This gear is the output of a vehicle's turning drive and drives a slewing ring. Heights are from the drive's output face, which is 60 mm across.

- Teeth: 40, within a 96 mm tip circle, from 2 to 38 mm above the face. The ring will be cut to match.
- The output face has a central bore, 34 mm wide and 14 mm deep, and eight M8 threads, 12 mm deep, on a 48 mm circle.
- A 4 mm dowel stands 3.5 mm out of the face on that circle, midway between two threads.
- Nothing may stand above the teeth.
- Load: 120 N m peak, both ways, and 3 kN sideways at the middle of the teeth.
- Dusty warehouse air.
- The shop has hobs of module 2.5 at 25 degrees, but none of module 2.25.
- 400 a year.

Forty teeth on 96 mm call for about module 2.25. With the module 2.5 hob the same count fits only if the cutter is sunk deeper, by a shift of -1.5. The root circle is then 86.25 mm, and the teeth are 4.9 mm deep with a 1.9 mm land. Over 36 mm of face, 3 kN is 3,000 / (36 × 2.5) = 33 MPa nominal, a few times that at the root, which is modest for hardened 42CrMo4.

The blank is turned, drilled, hobbed, hardened and blackened. A spigot 4 mm long and 0.08 mm under the 34 mm bore centres it. Eight counterbores, 18 mm deep, sink the M8 heads below the top and leave 20 mm of steel under them. Outside them, 12 mm remains to the tooth roots. The dowel's hole is 4.5 mm deep, so the dowel can't hold the pinion off its face. A 28 mm bore runs through.

The part in FreeCAD (millimetres):

```python
"""Pinion. Its z = 0 is the spigot's lower end, 4 mm below the drive's output face; the levels Z_OUTPUT, Z_TEETH and Z_TOP count from the drive's underside."""

import math
import FreeCAD as App
import Part
from FreeCAD import Vector

EASY = 0.08
PRESS = 0.02
CLEAR = {2.5: 2.9, 3: 3.4, 4: 4.5, 5: 5.5, 8: 9}  # clearance holes, ISO 273
DOWEL_D = 4
DOWEL_OUT = 3.5
DOWEL_AIR = 1
DOWEL_SLIP_D = DOWEL_D + PRESS
Z_OUTPUT, Z_TEETH, Z_TOP = 190, 192, 228
PINION_D = 96
# module, teeth, shift, backlash, pressure angle
PINION_GEAR = (2.5, 40, -1.5, 0.1, 25)  # for a slewing ring of the same module and angle; the shop has no hob of module 2.25, so the next one is sunk in by the shift to cut the 40 teeth on this tip circle
HOB_TIP_R = 0.3  # in modules; it rounds the pinion's roots
PINION_BORE = 28
PINION_SCREWS, PINION_PCD, PINION_CBORE = 8, 48, 14.5
PINION_CBORE_DEPTH, PINION_HUB_D, PINION_SPIGOT_D, PINION_SPIGOT_L = 18, 60, 34, 4
PINION_EDGE = 0.5
PINION_BASE = Z_OUTPUT - PINION_SPIGOT_L
PINION_HEIGHT = Z_TOP - PINION_BASE


def polar(radius, angle):
    return radius * math.cos(math.radians(angle)), radius * math.sin(math.radians(angle))


def circle_of(pcd, count, start=0):
    return [polar(pcd / 2, start + 360 * k / count) for k in range(count)]


PINION_AT = circle_of(PINION_PCD, PINION_SCREWS)
PINION_DOWEL_AT = polar(PINION_PCD / 2, 180 / PINION_SCREWS)


def flank(gear, inner, outer):
    """Radius and half the tooth's angle along an involute flank."""
    module, teeth, shift, backlash, pressure_angle = gear
    alpha = math.radians(pressure_angle)
    base = module * teeth / 2 * math.cos(alpha)
    at_base = (math.pi / 2 + 2 * shift * math.tan(alpha) - backlash / module) / teeth + math.tan(alpha) - alpha
    first, last = (math.sqrt((r / base) ** 2 - 1) for r in (inner, outer))
    rolls = [first + (last - first) * math.sqrt(k / 4) for k in range(5)]
    return [(base * math.hypot(1, t), math.degrees(at_base - t + math.atan(t))) for t in rolls]


def spline(points):
    curve = Part.BSplineCurve()
    curve.interpolate(points)
    return curve.toShape()


def arc(start, middle, end):
    return Part.Arc(start, middle, end).toShape()


def toothed(teeth, side, root, start=0):
    """The outline of a wheel with these flanks, a tooth at the angle start."""
    pitch, edges = 360 / teeth, []
    for k in range(teeth):
        mid = start + k * pitch
        rise = [Vector(*polar(r, mid - a), 0) for r, a in side]
        fall = [Vector(*polar(r, mid + a), 0) for r, a in side[::-1]]
        following = Vector(*polar(side[0][0], mid + pitch - side[0][1]), 0)
        edges += [spline(rise), arc(rise[-1], Vector(*polar(side[-1][0], mid), 0), fall[0]),
                  spline(fall), arc(fall[-1], Vector(*polar(root, mid + pitch / 2), 0), following)]
    return Part.Face(Part.Wire(edges))


def root_curve(gear):
    """Radius and half the tooth's angle along the curve that the hob's rounded tip leaves, from the root up to the involute."""
    module, teeth, shift, backlash, pressure_angle = gear
    alpha, radius, tip = math.radians(pressure_angle), module * teeth / 2, HOB_TIP_R * module
    sunk = (1.25 - shift) * module - tip
    aside = math.pi * module / 4 + backlash / 2 - (1.25 * module - tip) * math.tan(alpha) - tip / math.cos(alpha)
    points = []
    for k in range(5):
        rolled = (k + 1) / 5 * sunk / math.tan(alpha)
        reach = 1 + tip / math.hypot(rolled, sunk)
        x, y = rolled * reach, radius - sunk * reach
        points.append((math.hypot(x, y), 180 / teeth - math.degrees(math.atan2(x, y) - (rolled - aside) / radius)))
    return points


def pinion_teeth():
    module, teeth, shift = PINION_GEAR[:3]
    root = root_curve(PINION_GEAR)
    side = root + flank(PINION_GEAR, root[-1][0], PINION_D / 2 + 0.05)[1:]
    return toothed(teeth, side, module * (teeth / 2 - 1.25 + shift))


def half_section():
    """The turned blank's section, with its outer corners chamfered."""
    spigot, hub, tip, bore = (PINION_SPIGOT_D - EASY) / 2, PINION_HUB_D / 2, PINION_D / 2, PINION_BORE / 2
    output, teeth, top, edge = PINION_SPIGOT_L, Z_TEETH - PINION_BASE, PINION_HEIGHT, PINION_EDGE
    points = [
        (spigot - edge, 0), (spigot, edge), (spigot, output),
        (hub - edge, output), (hub, output + edge), (hub, teeth),
        (tip - edge, teeth), (tip, teeth + edge), (tip, top - edge), (tip - edge, top),
        (bore + edge, top), (bore, top - edge), (bore, edge), (bore + edge, 0),
    ]
    return Part.Face(Part.makePolygon([Vector(r, 0, h) for r, h in points + points[:1]]))


# the blank's seam lies in a gap between two teeth
section = half_section().rotated(Vector(0, 0, 0), Vector(0, 0, 1), 180 / PINION_GEAR[1])
pinion = section.revolve(Vector(0, 0, 0), Vector(0, 0, 1), 360)
pinion = pinion.common(pinion_teeth().extrude(Vector(0, 0, PINION_HEIGHT)))

for x, y in PINION_AT:
    hole = Part.makeCylinder(CLEAR[8] / 2, PINION_HEIGHT, Vector(x, y, 0))
    cbore = Part.makeCylinder(PINION_CBORE / 2, PINION_CBORE_DEPTH, Vector(x, y, PINION_HEIGHT - PINION_CBORE_DEPTH))
    pinion = pinion.cut(hole).cut(cbore)
pinion = pinion.cut(Part.makeCylinder(DOWEL_SLIP_D / 2, DOWEL_OUT + DOWEL_AIR, Vector(*PINION_DOWEL_AT, PINION_SPIGOT_L)))

result = pinion
Part.show(result)
```
